- One of two fore-and-aft beams under a drone's cabin. They carry battery, seed spreader and landing gear.
- Datum: y = 0 at the middle of the rotors, forward positive, mm. All fixings but the two arm-socket screws lie in the beam's upright middle plane.
- On top, M4: deck 136 and 164; spreader -2 and -34; cable clip -72; battery bay -140 and -208.
- At 49.5 and 228.5, M4 screws come from below, through the beam and deck, into arm sockets. They stand outboard of the middle plane, by 0.5 and 0.2.
- Underneath: leg brackets, M5, at 200.4, 218.4, -260.4 and -278.4; a cross tie, M4, at -104.
- Worst load: a hard touchdown pushes the rear bracket up with 325 N. The push comes from a skid 131 mm outboard of the beam, so it also twists the beam, with up to 43 N m. The beam is held from 49.5 forward.
- Outdoors, wet.
- 3,000 a year.

Bending decides the section: 325 N x 319 mm = 104 N m at the screw at 49.5. A hollow extrusion of 6061-T6, 20 x 30 mm, sees about 80 MPa there, with both holes taken out of it. The twist adds 43 N m / (2 x 486 mm2 x 2 mm) = 22 MPa of shear in the webs. Even if all of it reached that screw, the two together would make about 89 MPa, against a yield strength of 240 MPa. The section must stay closed to bear the twist.

Webs are 2 mm and flanges 3 mm. Along the middle each flange thickens to 6 mm over a 10 mm rib, so threads are cut straight into the profile and no nuts are needed inside.

For the two socket screws the top flange has 5.2 mm holes, wide enough for M4 screws that stand up to 0.5 mm off the middle. The bottom has 8.5 mm holes, through which the heads pass to bear inside on the top flange. The screws stay short and do not crush the hollow.

The beam runs from -284 to 240, just past the outermost screws. It has the same holes for either side of the aircraft. Two further M4 threads on top, at -167 and -181, are not used by these fixings. Sawing and a drilling jig finish it, then anodising.

The part in CadQuery (millimetres):

```python
"""Longeron."""

import math
import cadquery as cq

SIDES = (1, -1)
EDGE_BREAK = 0.3  # chamfer round the sawn ends


def pair(x, y):
    return [(s * x, y) for s in SIDES]


def abreast(x, y):
    return [(x, s * y) for s in SIDES]


def corners(x, y):
    return pair(x, y) + pair(x, -y)


def both_halves(right):
    return right + [(-x, y) for x, y in reversed(right)]


WHEELBASE = 1560
ROTOR_XY = WHEELBASE / 2 / math.sqrt(2)
ARM_Z = 250
FRONT_SWEEP, REAR_SWEEP = 38, 55  # ahead of and behind the x axis
FRONT_REACH, REAR_REACH = 558, 785  # rotor axis to the root of its tube
HEADINGS = (FRONT_SWEEP, 180 - FRONT_SWEEP, 180 + REAR_SWEEP, -REAR_SWEEP)
REACHES = (FRONT_REACH, FRONT_REACH, REAR_REACH, REAR_REACH)
PODS = [cq.Location((x * ROTOR_XY, y * ROTOR_XY, ARM_Z), (0, 0, 1), h) for (x, y), h in zip(((1, 1), (-1, 1), (-1, -1), (1, -1)), HEADINGS)]
ROOTS = [pod * cq.Location((-reach, 0, 0)) for pod, reach in zip(PODS, REACHES)]
SOCKET_SCREWS = abreast(9, 19) + abreast(38, 19)
LONGERON_X, LONGERON_Y, LONGERON_W, LONGERON_H, LONGERON_WEB, LONGERON_FLANGE = 107, (-284, 240), 20, 30, 2, 3
LONGERON_CORNER = 1.5
LONGERON_RIB, LONGERON_RIB_W = 6, 10  # where the flanges are tapped
DECK_SCREW_Y = (136, 164)
BEAM_Y = -104
CLIP_Y = -72
SKID_X = 238
SKID_Y = -30
SKID_KNEE = 368
LEG_TOP = 208
SPLAY = 45
HIP_X, HIP_Z = LONGERON_X + LONGERON_W / 2, 197
KNEE_Z = HIP_Z - (SKID_X - HIP_X) / math.tan(math.radians(SPLAY))
LEG_DROP = math.hypot(SKID_X - HIP_X, HIP_Z - KNEE_Z)
LEG_RAKE = math.atan2(SKID_KNEE - LEG_TOP, LEG_DROP)
LEG_BOLTS = (32, 60)
BRACKET_PITCH = 18
BRACKET_Y = LEG_TOP + sum(LEG_BOLTS) / 2 * math.sin(LEG_RAKE)
BATTERY_Y = -174
BAY_SCREWS = corners(LONGERON_X, 34)
LATCH_SCREWS = abreast(78, 7)  # bolts of the battery's latch, x aft and y sideways; they miss this beam, but their y sets its two unused threads
HOLDER_SCREW_Y = (-2, -34)


def spot(place, x=0, y=0, z=0):
    return [round(v, 3) for v in (place * cq.Location((x, y, z))).toTuple()[0]]


SOCKET_SPOTS = [tuple(spot(root, x, y)[:2]) for root in ROOTS for x, y in SOCKET_SCREWS]
THROUGH_SPOTS = [(x, y) for x, y in SOCKET_SPOTS if abs(abs(x) - LONGERON_X) < 1]  # these screws take the longerons with them
BRACKET_SCREW_Y = [SKID_Y + end * BRACKET_Y + s * BRACKET_PITCH / 2 for end in SIDES for s in SIDES]


def moved(spots, y):
    return [(u, v + y) for u, v in spots]


LONGERON_TOP_Y = sorted({*DECK_SCREW_Y, *HOLDER_SCREW_Y, CLIP_Y, *(y for _, y in moved(BAY_SCREWS + LATCH_SCREWS, BATTERY_Y))})
THROUGH_Y = [y for x, y in THROUGH_SPOTS if x > 0]


def drills(side, ys, d):
    """Cylinders from the top (1) or bottom (-1) face into the hollow."""
    return (
        cq.Workplane("XY", origin=(0, 0, side * LONGERON_H / 2))
        .pushPoints([(0, y) for y in ys])
        .circle(d / 2)
        .extrude(-side * LONGERON_H / 2)
    )


length = LONGERON_Y[1] - LONGERON_Y[0]
end = cq.Workplane("XZ", origin=(0, LONGERON_Y[1], 0))

x, z = LONGERON_W / 2 - LONGERON_WEB, LONGERON_H / 2 - LONGERON_FLANGE
rib_x, rib_z = LONGERON_RIB_W / 2, LONGERON_H / 2 - LONGERON_RIB
hollow = (
    end.polyline(both_halves([(rib_x, -rib_z), (rib_x, -z), (x, -z), (x, z), (rib_x, z), (rib_x, rib_z)]))
    .close()
    .extrude(length)
    .edges("|Y")
    .fillet(1)
)

beam = (
    end.rect(LONGERON_W, LONGERON_H)
    .extrude(length)
    .edges("|Y")
    .fillet(LONGERON_CORNER)
    .faces("<Y or >Y")
    .edges()
    .chamfer(EDGE_BREAK)
    .cut(hollow)
    .cut(drills(1, LONGERON_TOP_Y, 4))
    .cut(drills(1, THROUGH_Y, 5.2))
    .cut(drills(-1, THROUGH_Y, 8.5))
    .cut(drills(-1, BRACKET_SCREW_Y, 5))
    .cut(drills(-1, [BEAM_Y], 4))
)

result = beam
```
